A fuse switch carries 400 A through fuse blades that swing into fixed contacts. This part grips one blade and passes its current to a terminal bar. 120,000 are needed a year.

Datum: x = 0 on the blade's centre plane, y = 0 at the fuse's middle, z = 0 on the contact's plastic seat.

- The blade is 6 mm thick. It covers at least y = 39 to 74 and z = 22 to 47, and enters from the front, along −z.
- A copper bar, 30 × 5 mm, starts at y = 49. Its underside lies at z = 3 and is joined to the contact.
- Each side presses on the blade with 125 N. A separate steel spring, formed to follow the contact's outside, gives most of this at z = 35, over y = 52 to 66.
- Keep current density under 3.5 A/mm².
- Arc plates lie above z = 50 from y = 62 outward. The blade must part last beneath them.
- Keep y between 48 and 70, and x within 23 mm of the centre; the outer poles have the least room, toward the flanks.

The bar's height above the seat sets the strip at 3 mm. Two arms 20 mm wide then give 120 mm², or 3.3 A/mm². Copper ETP conducts very well, and the steel spring makes up for its poor spring force. At this volume a progressive die blanks the strip and bends it into a lyre, with inside radii of 3 mm, one thickness.

The flat base takes the bar. The arms rise 36 mm apart inside, lean in at 45° and end in upright jaws, drawn 6 mm apart as the blade spreads them. The die must form each arm 0.5° further in than drawn, so that the copper adds its share of the force; with the spring on, the empty jaws then stand 4.5 mm apart. The wide lower part lets the arms flex and leaves the spring a waist to press on.

Above the jaws, horns flare by 10° to lead the blade in. The top slopes by 15° and is highest at y = 69, at z = 47.8. The blade therefore leaves there last, 2.2 mm below the arc plates. The base also has a 4 mm hole. Silver plating follows once the bar is joined.

CAD program (CadQuery, mm):

```python
"""Contact."""

from math import cos, radians, sin
import cadquery as cq

BLADE_T = 6
COPPER, FORK_Y, FORK_PILOT = 3, (49, 69), 4
TAIL_HALF = 15
BEND_R, LEAN, SHORT, JAW, FLARE, HORN, SLANT = 3, 45, 7, 7.2, 10, 5, 15
ARM = (TAIL_HALF - BLADE_T / 2 - COPPER - BEND_R + (2 * BEND_R + COPPER) * cos(radians(LEAN))) / sin(radians(LEAN))
JAW_TOP = COPPER + BEND_R + SHORT + (2 * BEND_R + COPPER) * sin(radians(LEAN)) + ARM * cos(radians(LEAN)) + JAW


def on_arc(centre, r, angle):
    """The point of an arc at an angle from the local x axis."""
    return centre[0] + r * cos(radians(angle)), centre[1] + r * sin(radians(angle))


# Lyre fork, drawn spread by the blade. Its horns rise toward the terminal, so that the blade leaves last under the arc plates
middle = sum(FORK_Y) / 2
width = FORK_Y[1] - FORK_Y[0]
outer_r = BEND_R + COPPER
jaw_x = BLADE_T / 2

# Centres of the three bends of one arm
foot = (TAIL_HALF, outer_r)
shoulder = (TAIL_HALF, outer_r + SHORT)
neck = (jaw_x + outer_r, JAW_TOP - JAW)

arm = (
    cq.Workplane("XZ", origin=(0, FORK_Y[1], 0))
    .moveTo(0, 0)
    .lineTo(TAIL_HALF, 0)
    .tangentArcPoint(on_arc(foot, outer_r, 0), relative=False)
    .lineTo(*on_arc(shoulder, outer_r, 0))
    .tangentArcPoint(on_arc(shoulder, outer_r, LEAN), relative=False)
    .lineTo(*on_arc(neck, BEND_R, 180 + LEAN))
    .tangentArcPoint(on_arc(neck, BEND_R, 180), relative=False)
    .lineTo(jaw_x + COPPER, JAW_TOP + JAW)
    .lineTo(jaw_x, JAW_TOP + JAW)
    .lineTo(*on_arc(neck, outer_r, 180))
    .tangentArcPoint(on_arc(neck, outer_r, 180 + LEAN), relative=False)
    .lineTo(*on_arc(shoulder, BEND_R, LEAN))
    .tangentArcPoint(on_arc(shoulder, BEND_R, 0), relative=False)
    .lineTo(*on_arc(foot, BEND_R, 0))
    .tangentArcPoint(on_arc(foot, BEND_R, -90), relative=False)
    .lineTo(0, COPPER)
    .close()
    .extrude(width)
)

# The jaw ends on a slanted plane
rise, run = sin(radians(SLANT)), cos(radians(SLANT))
top = cq.Plane(origin=(0, middle, JAW_TOP), xDir=(1, 0, 0), normal=(0, -rise, run))
arm = arm.cut(cq.Workplane(top).box(100, 100, 50, centered=(True, True, False)))

# The horn flares outward from the slanted end of the jaw
flare = (jaw_x + outer_r, 0)
horn_x, horn_y = HORN * sin(radians(FLARE)), HORN * cos(radians(FLARE))
inner_end = on_arc(flare, outer_r, 180 - FLARE)
outer_end = on_arc(flare, BEND_R, 180 - FLARE)
horn = (
    cq.Workplane(cq.Plane(origin=(0, middle, JAW_TOP), xDir=(1, 0, 0), normal=(0, -run, -rise)))
    .moveTo(jaw_x, 0)
    .threePointArc(on_arc(flare, outer_r, 180 - FLARE / 2), inner_end)
    .lineTo(inner_end[0] + horn_x, inner_end[1] + horn_y)
    .lineTo(outer_end[0] + horn_x, outer_end[1] + horn_y)
    .lineTo(*outer_end)
    .threePointArc(on_arc(flare, BEND_R, 180 - FLARE / 2), (jaw_x + COPPER, 0))
    .close()
    .extrude(TAIL_HALF, both=True)
    .intersect(cq.Workplane("XY", origin=(0, middle, 0)).box(100, width, 200))
)

pilot = cq.Workplane("XY", origin=(0, middle, 0)).circle(FORK_PILOT / 2).extrude(COPPER)

result = arm.union(horn).mirror("YZ", union=True).cut(pilot)
```
